We need about 1.1 kg as far back as possible under the robot's rear deck, to keep the castor on the ground when the load hangs out in front. The same part carries two skids that catch the robot if its cable pulls it over.

The deck is 140 mm wide and 9 thick, with its underside 70 mm above the floor. Measure from the middle of its rear edge. The castor wheel sweeps a 49 mm radius about a point 84 mm forward. Deck holes: two for M6 × 20 screws with washers, 24 mm either side, 16 forward; one for an M4 × 20 cable clip screw, 42 mm to the near side, 24 forward. Skids: M8 × 40 studs on feet 13 mm high, 58 mm either side, 16 forward, soles 2 mm off the floor, each with a 4 mm lock nut. A skid may take the robot's full 60 N. Ten a year, indoors.

Only 35 mm is free between the castor's sweep and the deck's edge, so density decides. Steel bar, 32 mm square and 140 long, gives 143 cm³ × 7.85 = 1.1 kg. Aluminium of the same width and length would have to be about 91 mm deep, more than the 70 mm under the deck.

The square bar is sawn to the deck's width, drilled, tapped and blackened against rust. Flush with the deck's edge, it clears the castor by 3 mm.

The threads are cut straight into the bar, so the deck's screws need no nuts. The M6 and M4 threads on top are 12 mm deep. The screws reach about 9 mm into them after passing the deck. The M8 threads below are 20 mm deep: the bar's underside is 38 mm above the floor, so 17 mm of each stud is engaged and the lock nut has room to set the height.

The model, in build123d:

```python
"""Ballast. The origin is the middle of its underside, 16 mm forward of the deck's rear edge; x runs across (the near side is -x), y rearward, z up."""

from build123d import *

SIDES = (-1, 1)
DOWN = (0, 0, -1)
ON_BASE = (Align.CENTER, Align.CENTER, Align.MIN)
CORE, TAP_RUN = {2: 1.6, 3: 2.5, 4: 3.3, 6: 5, 8: 6.8}, 3  # tap drills, and how far they go past a blind thread
DECK_END = 324
DECK_HALF = 70
BALLAST = (2 * DECK_HALF, 32, 32)  # a bar under the deck, behind the castor's swing: it keeps the castor down at full load and reach
BALLAST_Y = DECK_END - BALLAST[1] / 2
BALLAST_THREAD = 12
BALLAST_BOLTS = [(s * 24, BALLAST_Y) for s in SIDES]
SKID_X = 58
SKID_THREAD = 20
SKID_M = 8
CLIP_X = -42
CLIP_Y = 286
CLIP_D = 12
CLIP_TAB = 8


def frame(origin, z_dir, x_dir=None):
    return Location(Plane(origin, x_dir=x_dir, z_dir=z_dir))


def blind_thread(d, depth):
    """A tapped hole at the current places of the part being built."""
    Hole(d / 2, depth)
    Hole(CORE[d] / 2, depth + TAP_RUN)


CLIP_SCREW = (CLIP_X, CLIP_Y + CLIP_D / 2 + CLIP_TAB)

with BuildPart() as ballast:
    Box(*BALLAST, align=ON_BASE)
    with Locations(*[(x, y - BALLAST_Y, BALLAST[2]) for x, y in BALLAST_BOLTS]):
        blind_thread(6, BALLAST_THREAD)
    with Locations((CLIP_SCREW[0], CLIP_SCREW[1] - BALLAST_Y, BALLAST[2])):
        blind_thread(4, BALLAST_THREAD)
    with Locations(*[frame((s * SKID_X, 0, 0), DOWN) for s in SIDES]):
        blind_thread(SKID_M, SKID_THREAD)

result = ballast.part
```
